- Carries current from the rear of the last cell in a string to a flat collecting ribbon.
- Datum: the cell's end edge, at its front face. The cell is 0.13 mm thick and 91 mm long.
- The ribbon runs parallel to that edge, 4 mm wide and 0.4 mm thick, its front face level with the cell's. The lead is soldered to this front face.
- The ribbon starts 1.5 mm from the edge in the middle of the panel and 2.5 mm at its ends.
- In the middle, a facing cell lies 7 mm away. Its identical leads arrive on the same lines, turned by 180°, and may not touch these.
- Sixteen leads at 10.7 mm pitch share 6.6 A.
- 96 million a year, buried in 0.5 mm films at -40 to +85 °C.

Two opposing leads want the same spot on the ribbon, so each steps aside. The free end is set 0.5 mm off the cell's contact line. The facing lead, turned round, is set 0.5 mm the other way, which leaves 1.0 - 0.3 = 0.7 mm between the wires.

The same crank brings the wire from the cell's rear to the ribbon's front, 0.43 mm in depth. Both steps together take about 1.4 mm with their bends, just inside the 1.5 mm before the ribbon.

The lead reaches 5.5 mm past the cell. That crosses the whole ribbon in the middle, stops 1.5 mm before the facing cell, and still laps the ribbon by 3 mm at the panel's ends. On the cell it is soldered over 88 mm.

Soft tinned copper, 0.3 mm thick, is cranked and cut from the spool.

The part in build123d (millimetres):

```python
"""Rear lead. Y = 0 is the middle of the crank, 0.75 mm outside the cell's end edge, with the cell toward +Y; Z = 0 is the cell's front face, with its rear toward +Z."""

from math import hypot, radians, tan
from build123d import *

CELL_T = 0.13
CENTRE_GAP = 7
WIRE_D = 0.3
WIRE_LAP = 88  # soldered length on a cell
LEAD_SET = 0.5  # the leads' free ends step aside, so that the two halves pass each other on the centre ribbons
CRANK_ANGLE, CRANK_R, CRANK_L = 30, 0.45, 1.5
RIBBON_W = 4
LEAD_REACH = (CENTRE_GAP + RIBBON_W) / 2  # from the cell's edge right across a centre ribbon
WIRE_FRONT, WIRE_REAR = -WIRE_D / 2, CELL_T + WIRE_D / 2
RIBBON_LEG = (LEAD_REACH - CRANK_L / 2, LEAD_SET, WIRE_FRONT)  # each leg: its length, and x and z from the front busbar
REAR_LEAD_LEGS = RIBBON_LEG, (WIRE_LAP + CRANK_L / 2, 0, WIRE_REAR)


def crank_path(first_leg, second_leg):
    """Centre line of a wire that steps from its first leg to its second at Y = 0."""
    (before, x0, z0), (after, x1, z1) = first_leg, second_leg
    run = hypot(x1 - x0, z1 - z0) / tan(radians(CRANK_ANGLE)) / 2
    return [(x0, -before, z0), (x0, -run, z0), (x1, run, z1), (x1, after, z1)]


legs = REAR_LEAD_LEGS

path = crank_path(*legs)
with BuildPart() as wire:
    with BuildLine():
        FilletPolyline(path, radius=CRANK_R)
    with BuildSketch(Plane(path[0], z_dir=(0, 1, 0))):
        Circle(WIRE_D / 2)
    sweep()

result = wire.part
```
